Task: the adjuster for a slipping clutch in a robot joint's brake.

The clutch sits on a sleeve with an M43 × 0.75 outside thread, interrupted by two flats. Wave springs push the stack toward you with 450 N. Take the stack's end face as datum: it's a bronze ring 0.8 mm thick and 52 mm across. A ball bearing and its fixed seat begin 3.5 mm from that face, on your side of it, and you mustn't touch them.

After running in, a fitter turns your part until the clutch slips at 2.4 to 2.8 N m, then locks it with thread lock. He works from the bearing's side, before the bearing is there. The springs gain about 196 N per mm, and 0.3 mm of travel either way must be possible.

It spins with the rotor at 2,500 rpm, slightly oily. We build 6,000 such joints a year.

Friction varies from one clutch to the next, so the spring force has to be set by hand and stay set. A threaded ring does both.

It's turned from C45, with an M43 × 0.75 thread right through and 52 mm outside, so it backs the thin bronze ring over its whole width. One turn changes the force by 0.75 × 196 = 147 N. A tenth of a turn is then about 3 % of the preload, fine enough for the narrow torque range.

The thickness follows from the room: 3.5 mm less 0.3 mm of travel and 0.4 mm of air leaves 2.8 mm, nearly four threads for 450 N.

A hexagon would need more height or width. Two 2 mm holes through the ring, opposite each other on a 47.5 mm circle, take a pin spanner from the open side and keep the part balanced.

CAD program (CadQuery, mm):

```python
"""Large preload ring. It turns about z. The stack's end face is at z = 52, the ring reaches from there down to 49.2, and the bearing begins at 48.5."""

import cadquery as cq

rear1 = 48.5
# The preload ring is a nut: after running in, it is turned until the ring slips at 2.4 to 2.8 N m, and locked.
# Its travel covers friction values from 0.10 to 0.15.
sleeve_r = 21.5
nut_travel, spanner_pin = 0.3, 2
nut0 = rear1 + nut_travel + 0.4
lining_r = 26
brake0 = rear1 + 3.5

ring = (
    cq.Workplane("XY", origin=(0, 0, nut0))
    .circle(lining_r)
    .circle(sleeve_r)
    .extrude(brake0 - nut0)
)

# pin spanner
pins = (
    cq.Workplane("XY", origin=(0, 0, nut0 - 1))
    .polarArray((sleeve_r + lining_r) / 2, 0, 360, 2)
    .circle(spanner_pin / 2)
    .extrude(brake0 - nut0 + 2)
)

result = ring.cut(pins)
```
